In a small air coupling, an O-ring has to stay in the socket each time the plug is pulled out. This ring-shaped stop keeps it there and guides the plug in. Datum: the shoulder in front of the O-ring, with distances measured toward the mouth.

- Socket: ABS, bore 6.66 mm in front of the shoulder; the O-ring's gland behind it is 6.2 mm across.
- Plug: nose 3.8 mm across, with its tip chamfered; the plug begins to widen 1.7 mm from the shoulder when fully home.
- Load: 130 kPa behind the O-ring, or 2.5 N on the stop, and the ring's drag as the plug leaves.
- It must not come loose in use.
- 20,000 a year.

The bush is ABS, like the socket, so solvent cement joins the two. Its outside is 6.6 mm, which leaves 0.03 mm all round for the cement. The pressure load is small: 2.5 N over about 29 mm² of joint is 0.09 MPa.

The length is 1.6 mm, so it ends 0.1 mm short of where the plug widens and never stops the plug from going home. The 3.95 mm bore leaves 0.075 mm round the nose, too little for the O-ring to follow it out. From the front, a cone narrows from 4.95 mm to the bore over 0.7 mm and centres the nose before it meets the rubber. A small chamfer at the rear edge eases the bush into the socket.

It is injection moulded, with the gate on the front face, clear of the cemented rim and of the plug.

The model, in CadQuery:

```python
"""Seal bush. Cemented on the socket's shoulder. It shuts the O-ring in, and leads the plug's nose into it.

The shoulder is at y = 0, and the socket's mouth lies toward -Y."""

import cadquery as cq

SEAT_D = 3.95
BUSH_D = 6.6
BUSH_L = 1.6
outline = [
    (SEAT_D / 2 + 0.5, -BUSH_L),
    (BUSH_D / 2, -BUSH_L),
    (BUSH_D / 2, -0.2),
    (BUSH_D / 2 - 0.1, 0),
    (SEAT_D / 2, 0),
    (SEAT_D / 2, 0.7 - BUSH_L),
]

result = cq.Workplane("XY").polyline(outline).close().revolve(360, (0, 0, 0), (0, 1, 0))
```
